A dish antenna's feed stands on four slanting stays. At the top of each stay a small bracket ties it to the feed's tube.

Datum: the feed's axis (r) and a plane 91 mm behind the dish's rim (height).
- Aluminium feed tube, 48 mm across. A collar ends at height 468 mm.
- The stay is 20 x 10 mm, with an M4 thread at r = 50, height 480. It comes up from r = 338, height 113. The bracket lies flat against its side, 5 mm off the plane through the axis.
- On one of the four sides a waveguide comes down in the same plane. Its lower edge passes r = 37, height 598 and r = 60, height 573. A 2 mm cheek plate on each of its sides, 10 mm off that plane, reaches lower: its edge runs from r = 25, height 578 to r = 47, height 554.
- Load: 150 N along the stay, at 10 g along the axis with 2 g across.
- All four must be alike. Twelve a year.

At 150 N this can be a flat plate. I cut it by laser from 3 mm 5052, which welds well to the tube. The M4 screw then bears at 150/(4 x 3) = 12.5 MPa.

The plate sits 6.5 mm beside the stay's middle, so the pull also bends it sideways. A long weld edge answers that. It runs from 470 mm, just above the collar, to 572 mm. The pull comes in at 480 mm, near the edge's lower end, so I count only the 36 mm of edge within 45 degrees of the hole: 150 x 6.5/(36 x 3²/6) = 18 MPa. Across the hole 24 mm of plate is left, and has 150 x 6.5/(24 x 3²/6) = 27 MPa. Even softened by the weld, 5052 bears 65 MPa before it yields.

A rectangle of that height would come within 1 mm of the waveguide at r = 60. So the outer edge slopes in from r = 60 at 492 mm to r = 30 at the top, which leaves about 22 mm. The top also ends just short of the cheek's edge, and the cheek lies 2 mm to the side of the fin. The fin then fits all four sides.

The centre of the 4.5 mm hole lies 10 mm from the nearest edges. The inner edge stands 0.1 mm off the tube at its nearer face, for the weld.

CAD program (CadQuery, mm):

```python
"""Feed fin."""

import math
import cadquery as cq

WELD_GAP = 0.2
STAY = (20, 10)
STAY_FEED = (50, 480)
LUG_T = 3
FEED_TUBE = 468
FEED_R = 24
CLEAR = {3: 3.4, 4: 4.5, 5: 5.5, 6: 6.6, 8: 9}

LUG_OFF = STAY[1] / 2  # the fin's face at z = 0 lies so far beside the plane through the feed's axis

r = math.sqrt(FEED_R ** 2 - LUG_OFF ** 2) + WELD_GAP / 2
fin = (
    cq.Workplane("XY")
    .polyline([(r, FEED_TUBE + 2), (60, FEED_TUBE + 2), (60, 492), (34, 535), (30, 572), (r, 572)])
    .close()
    .extrude(LUG_T)
    .edges("|Z")
    .fillet(1)
    .faces(">Z")
    .workplane(origin=(*STAY_FEED, 0))
    .hole(CLEAR[4])
)

result = fin
```
